We need 20,000 undersides a year for a 156 g camera quadcopter that lands on four feet and must survive a 1 m drop, 1.5 J. Measured from the centre on the ground, x forward, y left, the upper half ends at z 33 with 1.2 mm walls: flanks 35.3 mm out, arms 10.6 wide, 24.4 mm round pods at (±52, ±52), and 3.8 mm screw bosses ending at z 32.2, on the diagonals at radii 44 and 56.5. Feet with 8 mm spigots meet it at z 17.5 under the pods; a 51.65 x 58.65 mm battery door, 1.2 thick and curved to R76, has screws in 6.4 mm round ears at (−10, −30.8) and (3, 30.8), z 13.9; an 8 x 0.5 mm camera window faces forward at z 23; and at z 33 it shares 1 mm sensor boards (9.2 high, face 31.1 out, emitter central, receiver 11 mm toward +x or +y) and a 5 mm button at x −9, left.

The shell is moulded in ABS with 1.2 mm main walls and follows the upper half's outline at z 33. The sensor and button openings are half-round notches in that edge, so a single slide, for the camera hole, is enough.

Eight tubes, 5.6 mm across, reach up to the bosses. The screw heads sit in 3.6 mm wells on a 1.2 mm web. Sixteen small tabs stand 1.4 mm past the edge, 0.15 mm inside the upper wall, and line the halves up before the screws go in.

The battery opening is 49 x 56 mm, with a 1.4 mm ledge round it that lets the door lie flush. Two bosses, each tied to the wall by a rib, take the door's screws.

The window's recess would leave about 0.5 mm of wall, so a pad behind it restores 1.2 mm. Each foot has a socket with 0.1 mm of play round its spigot for cement. Slotted ribs hold the sensor boards' lower edges, and another stops the button.

CAD program (CadQuery, mm):

```python
"""Lower shell."""

import math
import cadquery as cq

MOTOR_XY = 52
ARM_R = MOTOR_XY * math.sqrt(2)
ARMS = {"front left": 45, "rear left": 135, "rear right": 225, "front right": 315}
SEAM = 33
WALL = 1.2
FLANK = 35.3  # half the body's width at the seam
FLANK_DRAFT = 2
ARM_HALF = 5.3
ROOT_R = 19  # where a flank turns into an arm
ARM_END = 67  # the arms end inside the pods
CREASE, ARM_ROUND = 1.4, 4.2  # the edge of the dome is crisp on the flanks and round on the arms
ROUND_FROM, ROUND_TO = 14, 38
APEX, DOME_R, ARM_Z, DOME_BLEND = 5, 76, 23.2, 18  # a spherical dome that blends into the level of the arms
DRAFT = 0.6
RIB = 1
GUIDE_H, GUIDE_DEEP, GUIDE_PLAY, GUIDE_AT = 1.4, 1.6, 0.15, 18.5  # tabs that line the shells up
POD_R = 12.2
POD_SHOULDER, POD_SHOULDER_R = 28.8, 4
LOWER_BLEND = 1.5
VENT_D, VENT_AT = 1.6, 9
FOOT_H = 17.5
FOOT_TOP_R = 5.3
SPIGOT_R, SPIGOT_H, FOOT_PLAY = 4, 3, 0.1
FOOT_SOCKET_R, FOOT_SOCKET_TOP = 5.2, 21.7
PILOT = 1.35
SCREW_HOLE = 2
HEAD_HOLE = 3.6
BOSS_D, BOSS_END, TUBE_D = 3.8, SEAM - 0.8, 5.6
SCREW_SEAT = BOSS_END - WALL
SHELL_SCREWS_R, SHELL_SCREW_L = (44, 56.5), 6
SENSOR_SIDES = {0: 1, 90: -1, 180: -1, 270: 1}  # flank: the way its receiver lies
EMITTER_HOLE = 5.8
RECEIVER_HOLE = 3.8
RECEIVER_AT = 11
BUTTON_X = -9
BUTTON_D = 5
BUTTON_PLAY = 0.2
FLANGE_D, FLANGE_T, FLANGE_FACE = 8, 1.2, 33.95  # the button's flange
BUTTON_TRAVEL = 0.7
CAMERA_Z = 23
CAMERA_HOLE = 5
WINDOW_D = 8
WINDOW_X = 34.3
HATCH, HATCH_CORNER, LEDGE = (49, 56), 4, 1.4
COVER_PLAY = 0.15
EARS = [(-10, -30.8), (3, 30.8)]
EAR_D = 6.4
EAR_TOP = 13.9
BOARD_T = 1
SENSOR_FACE = 31.1
SENSOR_H = 9.2
NEAR_RIB, FAR_RIB, SENSOR_GRIP, SENSOR_PLAY = -3.7, 14, 1.6, 0.04  # slotted ribs in both shells
CHEEK, CHEEK_W, STOP_CHEEK = 1.4, 3.2, 2.4  # what backs an infrared board, and the button


def turn(angle, x=0, y=0, z=0):
    """A place at x, y, z in a frame that is turned about Z."""
    return cq.Location((0, 0, 0), (0, 0, 1), angle) * cq.Location((x, y, z))


PODS = [turn(a, ARM_R) for a in ARMS.values()]  # x points out along the arm
SHELL_SCREWS = [turn(a, r) for a in ARMS.values() for r in SHELL_SCREWS_R]
GUIDES = [*(turn(a, FLANK - WALL, y) for a in SENSOR_SIDES for y in (GUIDE_AT, -GUIDE_AT)),
          *(pod * turn(a, POD_R - WALL) for pod in PODS for a in (70, -70))]  # on the inner wall, x toward it
EAR_PLACES = [turn(0, x, y) for x, y in EARS]


def placed(body, places):
    """A copy of the body at each place."""
    return cq.Workplane().newObject([body.val().moved(place) for place in places])


def tan(degrees):
    return math.tan(math.radians(degrees))


def turned(*points):
    """The outline (r, z) revolved about Z."""
    return cq.Workplane("XZ").polyline(points).close().revolve(360, (0, 0, 0), (0, 1, 0))


def post(d, tip, root, draft=DRAFT):
    """A drafted boss or pin: d across at the height of its tip, wider toward its root."""
    return turned((0, tip), (d / 2, tip), (d / 2 + abs(root - tip) * tan(draft), root), (0, root))


def prism(x, y, tip, root, corner=0, draft=DRAFT):
    """A drafted rib or block: x by y at the height of its tip, wider toward its root."""
    sections = []
    for z, grow in ((tip, 0), (root, abs(root - tip) * tan(draft))):
        section = cq.Sketch().rect(x + 2 * grow, y + 2 * grow)
        if corner:
            section = section.vertices().fillet(corner + grow)
        sections.append(section.moved(cq.Location((0, 0, z))))
    return cq.Workplane().placeSketch(*sections).loft(ruled=True)


def crown(r, inset=0):
    """Height of the dome at radius r, inset under its skin."""
    radius, blend, drop = DOME_R - inset, DOME_BLEND + inset, ARM_Z - APEX
    slope = math.acos(1 - drop / (radius + blend))
    if r <= radius * math.sin(slope):
        fall = radius - math.sqrt(radius**2 - r**2)
    else:
        fall = drop - blend + math.sqrt(blend**2 - max((radius + blend) * math.sin(slope) - r, 0) ** 2)
    return APEX + inset + fall


def flank(along, inset=0):
    """Half the width at the seam, at this place along a flank, and how much a slanting wall is stretched there."""
    radius = ROOT_R + inset
    past = max(abs(along) - (FLANK - ARM_HALF * math.sqrt(2) - ROOT_R * tan(22.5)), 0)
    bend = min(past, radius / math.sqrt(2))
    rise = math.sqrt(radius**2 - bend**2)
    return FLANK - inset + radius - rise + past - bend, radius / rise


def dome(inset=0, past=0):
    """The dome as a disc that runs out at the level of the arms, up to the seam or past it."""
    radius, blend = DOME_R - inset, DOME_BLEND + inset
    slope = math.acos(1 - (ARM_Z - APEX) / (radius + blend))
    r1, r2, base = radius * math.sin(slope), (radius + blend) * math.sin(slope), SEAM + past
    top, a, b, c, d, end = ((r, crown(r, inset)) for r in (0, r1 / 2, r1, (r1 + r2) / 2, r2, ARM_END))
    return (
        cq.Workplane("XZ")
        .moveTo(*top)
        .threePointArc(a, b)
        .threePointArc(c, d)
        .lineTo(*end)
        .lineTo(ARM_END, base)
        .lineTo(0, base)
        .close()
        .revolve(360, (0, 0, 0), (0, 1, 0))
    )


def ball(inset=0):
    """The whole sphere that the dome is the cap of."""
    return cq.Workplane("XZ", origin=(0, 0, APEX + DOME_R)).sphere(DOME_R - inset)


def scoop(inset):
    """What is cut from the dome between two arms: a drafted flank with its rounded edge."""
    sections = []
    for x in (2.5 * k for k in range(-20, 21)):
        y, stretch = flank(x, inset)
        wall = lambda z: (y + tan(FLANK_DRAFT) * stretch * (z - SEAM), z)
        t = min(max((abs(x) - ROUND_FROM) / (ROUND_TO - ROUND_FROM), 0), 1)
        t = t * t * (3 - 2 * t)
        size = CREASE + t * (ARM_ROUND - CREASE) - 0.55 * inset
        edge = wall(crown(math.hypot(x, wall(crown(math.hypot(x, y), inset))[0]), inset))
        inward = edge[0] - (1.5 - t / 2) * size * stretch
        roof = (inward, crown(math.hypot(x, inward), inset) - 0.12)
        foot, knee = wall(SEAM + 3), wall(edge[1] + size * (1 + t / 5))
        section = (
            cq.Workplane("YZ", origin=(x, 0, 0))
            .moveTo(*foot)
            .lineTo(*knee)
            .bezier([edge, roof], includeCurrent=True)
            .lineTo(inward, SEAM - 32)
            .lineTo(75, SEAM - 32)
            .lineTo(75, foot[1])
            .close()
        )
        sections.append(section.val())
    return cq.Workplane(obj=cq.Solid.makeLoft(sections))


def hull(inset=0):
    """Body and arms; with an inset, the room in them, which reaches 2 past the seam."""
    return dome(inset, 2 if inset else 0).cut(placed(scoop(inset), [turn(a) for a in SENSOR_SIDES]))


def seam_notches():
    """The round openings that lie half in each shell: emitters, receivers and the power button."""
    holes = [(90, -BUTTON_X, BUTTON_D + 2 * BUTTON_PLAY)]
    for angle, way in SENSOR_SIDES.items():
        holes += [(angle, 0, EMITTER_HOLE), (angle, way * RECEIVER_AT, RECEIVER_HOLE)]
    across = cq.Location((0, 0, 0), (0, 1, 0), 90)
    return cq.Workplane().newObject(
        [cq.Workplane().cylinder(3, d / 2).val().moved(turn(angle, FLANK - 0.5, at, SEAM) * across)
         for angle, at, d in holes])


def slotted_rib(cheek, spread, slot, reach, grip):
    """A rib behind a flank (+x). Its slot (from, to) ends reach from the seam, is grip deep and has a lead-in;
    the cheek behind it spreads to one side, toward y = spread.."""
    (back, front), end = slot, SEAM - reach
    tip, knee = end + grip, end + 0.6 * grip
    rib = prism(FLANK - back + cheek, WALL, tip, APEX).translate(((back - cheek + FLANK) / 2, 0, 0))
    if spread:
        rib = rib.union(prism(cheek - 0.04, abs(spread), tip, APEX).translate((back - cheek / 2 - 0.02, spread / 2, 0)))
    opening = (
        cq.Workplane("XZ")
        .polyline([(back, end), (front, end), (front + 0.02, knee), (front + 0.4, tip + 0.1),
                   (back - 0.4, tip + 0.1), (back - 0.02, knee)])
        .close()
        .extrude(2 * CHEEK_W, both=True)
    )
    return rib.cut(opening)


def flank_ribs():
    """Each infrared board stands in two slots of either shell, and the button's flange in one, whose cheek is its stop.
    In the lower shell the front board has one slot only: the camera's holder, a part inside the body, backs it below the emitter."""
    slot, ribs = (SENSOR_FACE - BOARD_T - SENSOR_PLAY / 2, SENSOR_FACE + SENSOR_PLAY / 2), []
    for angle, way in SENSOR_SIDES.items():
        for at, spread in ((NEAR_RIB, CHEEK_W - WALL / 2), (FAR_RIB, 0)):
            if (angle, at) != (0, NEAR_RIB):
                rib = slotted_rib(CHEEK, way * spread, slot, SENSOR_H / 2 + SENSOR_PLAY, SENSOR_GRIP)
                ribs.append(rib.val().moved(turn(angle, 0, way * at)))
    stop = slotted_rib(STOP_CHEEK, 0, (FLANGE_FACE - FLANGE_T - BUTTON_TRAVEL, FLANK), FLANGE_D / 2 + BUTTON_PLAY, 1.25)
    return cq.Workplane().newObject([*ribs, stop.val().moved(turn(90, 0, -BUTTON_X))])


def lower_pod(inset=0):
    """A pod's lower half: a cone from the foot, a round shoulder, and a drafted band up to the seam."""
    band = POD_R - inset - (SEAM - POD_SHOULDER) * tan(FLANK_DRAFT)
    slope = (POD_R - FOOT_TOP_R) / (POD_SHOULDER - FOOT_H)
    top, bottom = SEAM + (2 if inset else 0), FOOT_H + inset
    shoulder = (band, POD_SHOULDER + inset / 4)
    outline = (
        cq.Sketch()
        .polygon([(0, bottom), (FOOT_TOP_R + 0.1 + inset * (slope - math.hypot(1, slope)), bottom), shoulder,
                  (POD_R - inset + (top - SEAM) * tan(FLANK_DRAFT), top), (0, top), (0, bottom)])
        .vertices(cq.selectors.NearestToPointSelector((*shoulder, 0)))
        .fillet(POD_SHOULDER_R - inset)
    )
    return cq.Workplane("XZ").placeSketch(outline).revolve(360, (0, 0, 0), (0, 1, 0))


def hatch(grow, tip, root):
    return prism(HATCH[0] + 2 * grow, HATCH[1] + 2 * grow, tip, root, HATCH_CORNER + grow, draft=1)


def joins_pod(edge):
    """Whether an edge lies where an arm runs into its pod, below the seam."""
    center = edge.Center()
    along = (abs(center.x) + abs(center.y)) / math.sqrt(2)
    return ARM_R - POD_R < along < ARM_R - FOOT_TOP_R and center.z < SEAM - 0.01


def lower_form():
    """The outside of the lower shell, with the seat of the belly cover and the wells of the screws."""
    seat = (
        hatch(LEDGE, EAR_TOP + 5, 0)
        .cut(ball(WALL))
        .union(placed(post(EAR_D + 2 * COVER_PLAY, EAR_TOP, 0), EAR_PLACES))
    )
    spigot_hole = post(2 * (SPIGOT_R + FOOT_PLAY) - 2 * SPIGOT_H * tan(DRAFT), FOOT_H + SPIGOT_H, FOOT_H - 1)
    return (
        hull()
        .union(placed(lower_pod(), PODS))
        .edges()
        .filter(joins_pod)
        .fillet(LOWER_BLEND)
        .cut(seat)
        .cut(placed(post(HEAD_HOLE, SCREW_SEAT, 0), SHELL_SCREWS))
        .cut(placed(spigot_hole, PODS))
        .cut(placed(post(PILOT, EAR_TOP + SHELL_SCREW_L - 0.4, EAR_TOP - 1), EAR_PLACES))
    )


def guide_tabs():
    """The tips of the wall's ribs, which stand past the seam and lead the upper shell on."""
    sections = []
    for z, back, side in ((SEAM, GUIDE_PLAY, 0), (SEAM + GUIDE_H, 0.5, 0.02)):
        deep = GUIDE_DEEP - back - side
        sections.append(cq.Workplane("XY", origin=(-back - deep / 2, 0, z)).rect(deep, RIB - 2 * side).val())
    return placed(cq.Workplane(obj=cq.Solid.makeLoft(sections, True)), GUIDES)


def window_pad():
    """The wall is thicker behind the recess of the camera's window."""
    return prism(2 + 2 * WALL, WINDOW_D + 2, CAMERA_Z + WINDOW_D / 2 + 1, APEX).translate((WINDOW_X + 1, 0, 0))


def lower_room():
    """All that is hollow in the lower shell, seen from above."""
    ledge = hatch(LEDGE + WALL, EAR_TOP + 6, 0).cut(ball(2 * WALL))
    tube = turned((0, FOOT_H), (FOOT_SOCKET_R + 0.1, FOOT_H), (FOOT_SOCKET_R, FOOT_SOCKET_TOP), (0, FOOT_SOCKET_TOP))
    room = (
        hull(WALL)
        .union(placed(lower_pod(WALL), PODS))
        .cut(placed(tube, PODS))
        .union(placed(post(2 * SPIGOT_R - 0.6, FOOT_H + SPIGOT_H - 0.5, FOOT_SOCKET_TOP + 1), PODS))
        .union(placed(post(VENT_D, FOOT_H + 2, POD_SHOULDER), [pod * turn(0, VENT_AT) for pod in PODS]))
        .cut(ledge)
        .cut(placed(post(EAR_D + 2 * WALL, EAR_TOP + WALL + 0.2, 0), EAR_PLACES))
        .cut(placed(post(BOSS_D, EAR_TOP + SHELL_SCREW_L + 0.8, EAR_TOP), EAR_PLACES))
    )
    # a rib ties each boss to the wall
    ties = [turn(0, x, y + math.copysign(2.5, y)) for x, y in EARS]
    return (
        room.cut(placed(prism(RIB, 3, EAR_TOP + SHELL_SCREW_L, EAR_TOP), ties))
        .union(hatch(0, 0, EAR_TOP + 4))
        .cut(window_pad())
        .cut(flank_ribs())
        .cut(placed(prism(2 * GUIDE_DEEP, RIB, SEAM, APEX), GUIDES))
        .cut(placed(post(TUBE_D, BOSS_END, APEX), SHELL_SCREWS))
        .union(placed(post(SCREW_HOLE, SCREW_SEAT - 0.5, SEAM + 1), SHELL_SCREWS))
        .union(seam_notches())
    )


def camera_port():
    """The camera's hole, with the recess of its window."""
    r = WINDOW_D / 2 + 0.2
    port = turned((0, FLANK - 2.6), (CAMERA_HOLE / 2, FLANK - 2.6), (CAMERA_HOLE / 2 + 0.05, WINDOW_X),
                  (r, WINDOW_X), (r + 0.1, FLANK + 3), (0, FLANK + 3))
    return placed(port, [cq.Location((0, 0, CAMERA_Z), (0, 1, 0), 90)])


result = lower_form().cut(lower_room()).union(guide_tabs()).cut(camera_port())
```
